- Adds at least 3.5 kg of lift in seawater under the bow deck of an underwater vehicle; one to port, one to starboard, in mirrored places.
- Datum: the deck's underside, on the keel line at midships; x outboard, y aft.
- The 25 mm deck has M10 threads at (197.5, -342.5), (197.5, -222.5) and (297.5, -212.5).
- A nut on a 30 mm washer hangs from the deck at (345, -300), its screw reaching 26 mm down. A socket must reach it with the float in place.
- Room: x 125 to 395, y -425 to -145, and 95 mm down, where a propeller duct passes. The duct is round, so at the three threads the room is free to 130 mm down.
- 3 MPa of water pressure at 300 m.
- Load: its own lift, upward against the deck; its weight in air.
- 24 a year.

Lift is volume here, so I fill most of the room with one block, 255 x 255 x 85 mm, centred at (257.5, -282.5). That leaves 10 mm over the duct. After its holes it holds 5.3 litres. In foam of 250 kg/m³ this lifts 5.3 x (1.025 - 0.25) = 4.1 kg. The foam is a hydrostatic grade that crushes at 5 MPa, against 3 MPa at depth.

The block is routed and painted. Both faces are flat and every hole goes straight through, so the same piece turned over fits the other side. One drawing and one routing job serve both.

Three 12 mm holes pass the M10 screws with room for the foam's tolerance. Each head bears on a 30 x 2.5 mm washer, which spreads its force over the foam. Head and washer hang 12.5 mm under the block, so 97.5 mm under the deck, where the room is free to 130 mm. A 40 mm well clears the nut and its washer, and lets a socket in from below. The upright corners have a 30 mm radius.

The model, in build123d:

```python
"""Trim float, drawn as it lies to port. Turned over, it serves the other side.

The origin is the middle of its underside: 85 mm below the brief's datum, and at BLOCK_AT in plan.
"""

from build123d import *

BLOCK, BLOCK_AT, BLOCK_CORNER, BLOCK_SCREWS = (255, 255, 85), (257.5, -282.5), 30, [(-60, -60), (-60, 60), (40, 70)]  # trim floats under the bow deck
TIE_X = 345
BOW_TIES_Y = (-540, -300)
TIE_WELL = 40


def cut_hole(corners):
    rim = [(0, 0, 1), (corners[0][0], 0, 1), *[(r, 0, z) for r, z in corners[1:]]]
    add(Solid.revolve(Face(Wire.make_polygon(rim)), 360, Axis.Z), mode=Mode.SUBTRACT)


def bored(d, depth):
    cut_hole([(d / 2, 0), (d / 2, -depth), (0, -depth)])


with BuildPart() as block:
    with BuildSketch():
        RectangleRounded(*BLOCK[:2], BLOCK_CORNER)
    extrude(amount=BLOCK[2])
    with Locations(*[(x, y, BLOCK[2]) for x, y in BLOCK_SCREWS]):
        bored(12, BLOCK[2])
    with Locations((TIE_X - BLOCK_AT[0], BOW_TIES_Y[1] - BLOCK_AT[1], BLOCK[2])):
        bored(TIE_WELL, BLOCK[2])  # clears the nut and washer that hang from the deck

result = block.part
```
